- Fixes a side handle anywhere along the upright tube of a lifting tool.
- Tube: 25 mm outside, smooth. The axis of the tube is the datum.
- A matching clamp half on the other side has four 5.5 mm holes, 8 mm either way along the tube and 26 mm either side of it, for M5 × 30 screws; their tips end 12 mm past the axis.
- The handle is a steel tube of 22 mm that will be welded on, pointing straight away from the axis, its end 18 mm from it.
- An operator may pull sideways with 200 N, 143 mm from the axis. The clamp must not slip.
- 150 a year; indoor use.

The handle is welded on, so the block is S235. It is milled round its outline from bar, then faced to 30 mm and drilled. Its back is flat, 25 mm from the axis, and leaves 4 mm on each side of the 22 mm handle for the weld.

The bore is 25 mm, but the front face stops 0.5 mm short of the axis. With the other half doing the same, a 1 mm gap remains, so the screws squeeze the tube before the faces can meet.

The pull twists with 200 × 0.143 = 29 N m. The screws are tightened to 3 N m, which gives about 3 kN each. At a friction of 0.15, the two halves then hold 0.15 × 2 × 12,000 × 0.0125 = 45 N m. The two screws on each side bend the steel behind the bore with a lever of about 20 mm. A back 18 mm from the axis would leave only 5.5 mm there, which would see 6,000 × 20 / (30 × 5.5² / 6) = 793 MPa, where S235 yields at 235 MPa. With the back at 25 mm the wall is 12.5 mm thick and sees 6,000 × 20 / (30 × 12.5² / 6) = 154 MPa. The screws mustn't be tightened much further: at 5 kN each, the wall would see 256 MPa.

The neighbours have to follow. The designer of the other half is asked to put its back at 25 mm too, and to take M5 × 35 screws, whose tips end 10 mm past the axis. The handle's designer is asked to start it 25 mm from the axis instead of 18, which makes it 7 mm shorter, and to lead the air hose that passes a back corner of this half 3 mm further out.

Four M5 threads, 13 mm deep, take the 9.5 mm of each M5 × 35 screw that reaches into this half. The height of 70 mm leaves 9 mm outside their centres, and the back corners are rounded to 4 mm.

CAD program (FreeCAD, mm):

```python
"""Clamp base."""

import FreeCAD as App
import Part
from FreeCAD import Vector

stem_d = 25
clamp_length = 30
clamp_h = 70
clamp_t = 25  # leaves 12.5 mm of steel behind the bore, for 3 kN a screw
clamp_screws = [(x, z) for x in (-8, 8) for z in (-26, 26)]
CORE = {5: 4.2}
Y = Vector(0, 1, 0)


def tapped(at, along, thread, length, depth):
    """A tapped hole; thread is a metric size."""
    start = at - along * 0.5
    tap = Part.makeCylinder(thread / 2, length + 0.5, start, along)
    core = Part.makeCylinder(CORE[thread] / 2, depth + 0.5, start, along)
    return tap.fuse(core)


clamp_gap = 1
clamp_base_holes = [tapped(Vector(x, clamp_gap / 2, z), Y, 5, 13, clamp_t) for x, z in clamp_screws]

clamp = Part.makeBox(clamp_length, clamp_t - clamp_gap / 2, clamp_h,
                     Vector(-clamp_length / 2, clamp_gap / 2, -clamp_h / 2))
corners = [e for e in clamp.Edges
           if abs(e.CenterOfMass.y - clamp_t) < 0.01 and abs(abs(e.CenterOfMass.z) - clamp_h / 2) < 0.01]
clamp = clamp.makeFillet(4, corners)

stem = Part.makeCylinder(stem_d / 2, clamp_length + 2, Vector(-clamp_length / 2 - 1, 0, 0), Vector(1, 0, 0))
clamp = clamp.cut(stem)
for hole in clamp_base_holes:
    clamp = clamp.cut(hole)

result = clamp.removeSplitter()
Part.show(result)
```
